At the front of each track on our small robot a free wheel turns the track round. Fifty a year, two per robot.

It runs on a fixed axle: two bronze bushes, 6 mm outside, clamped end to end by a screw. Measured along the axle from the inner thrust washer's face, the 6 mm surface runs from 0 to 6.5 mm. Then comes a flange, 9 mm across, to 8.0. The track's middle is at 4.85.

The track's hinge barrels are 6.6 mm across and 9.4 wide, at 12.7 mm pitch. Ten of them to a full turn put their centres on a 41.1 mm circle. Between barrels the links' inner faces come to 18.4 mm from the axle. Guide lugs stand 5.4 mm either side of the track's middle.

The axle load is 9.8 N at most, at 60 rpm, indoors with some dust. We have no lathe.

The barrels set the rim. Ten round gaps of 3.5 mm radius on the 41.1 mm circle seat them with 0.2 mm to spare. The rim is 18.3 mm in radius, just under the links' inner faces. A width of 9.4 mm matches the barrels and leaves 0.7 mm to the lugs on each side.

The hub's running length is 6.2 mm on a 6.5 mm seat, so it has 0.3 mm of end float. A recess 9.4 mm across takes the flange. The bore is 6.1 mm, drilled after printing, since a printed hole isn't true enough to run on. Between its lead-ins the bore is 5.4 mm long, and the bushes' chamfered edges leave a 0.4 mm groove where they meet, so it bears on 5.0 mm. At 9.8 N over 6 x 5.0 mm the mean pressure is about 0.3 MPa, which PLA on oiled bronze should bear; wear is to be tested.

PLA printing suits fifty a year without a mould. The outer face has a V-shaped dish 3.5 mm deep and faces up on the printer, so it needs no support.

CAD program (CadQuery, mm):

```python
"""Idler. Its origin is on the axle, in its inner face, 0.15 mm out from the thrust washer's face when the end float is shared equally."""

import math
import cadquery as cq

FIT = 0.2  # radial play round the bush's flange, which stands still as the idler turns
LEAD_IN = 0.4
PITCH = 12.7
TEETH, WHEEL_R, WHEEL_W, GAP_R = 10, 18.3, 9.4, 3.5
TOOTH_CORNER_R = 0.5
PIN_CIRCLE_R = PITCH / 2 / math.sin(math.pi / TEETH)
DISH_R, DISH_VALLEY_R, DISH_DEPTH = 12.3, 8.5, 3.5
IDLER_HUB_R = 5.5
BUSH_D = 6
BUSH_L = 4
BUSH_FLANGE_D, BUSH_FLANGE_T = 9, 1.5
END_FLOAT = 0.3
JOURNAL_PLAY = 0.1
JOURNAL_L = 2 * BUSH_L - BUSH_FLANGE_T - END_FLOAT


def wheel_blank(hub_r):
    """Ten round gaps for the links' barrels, and a V-shaped dish round the hub. The outer face is at z = WHEEL_W."""
    gaps = cq.Workplane("XY").polarArray(PIN_CIRCLE_R, 0, 360, TEETH).circle(GAP_R).extrude(WHEEL_W)
    dish = (
        cq.Workplane("XZ")
        .polyline([(hub_r, WHEEL_W), (DISH_VALLEY_R, WHEEL_W - DISH_DEPTH), (DISH_R, WHEEL_W)])
        .close()
        .revolve(360, (0, 0), (0, 1))
    )
    return (
        cq.Workplane("XY")
        .circle(WHEEL_R)
        .extrude(WHEEL_W)
        .cut(gaps)
        .edges("|Z")
        .fillet(TOOTH_CORNER_R)
        .faces("<Z or >Z")
        .edges()
        .chamfer(LEAD_IN)
        .cut(dish)
    )


bore_r = (BUSH_D + JOURNAL_PLAY) / 2
idler = (
    wheel_blank(IDLER_HUB_R)
    .faces(">Z")
    .workplane(origin=(0, 0, WHEEL_W))
    .cboreHole(2 * bore_r, BUSH_FLANGE_D + 2 * FIT, WHEEL_W - JOURNAL_L)
    .edges("%CIRCLE")
    .filter(lambda e: abs(e.radius() - bore_r) < 1e-4)
    .chamfer(LEAD_IN)
)

result = idler
```
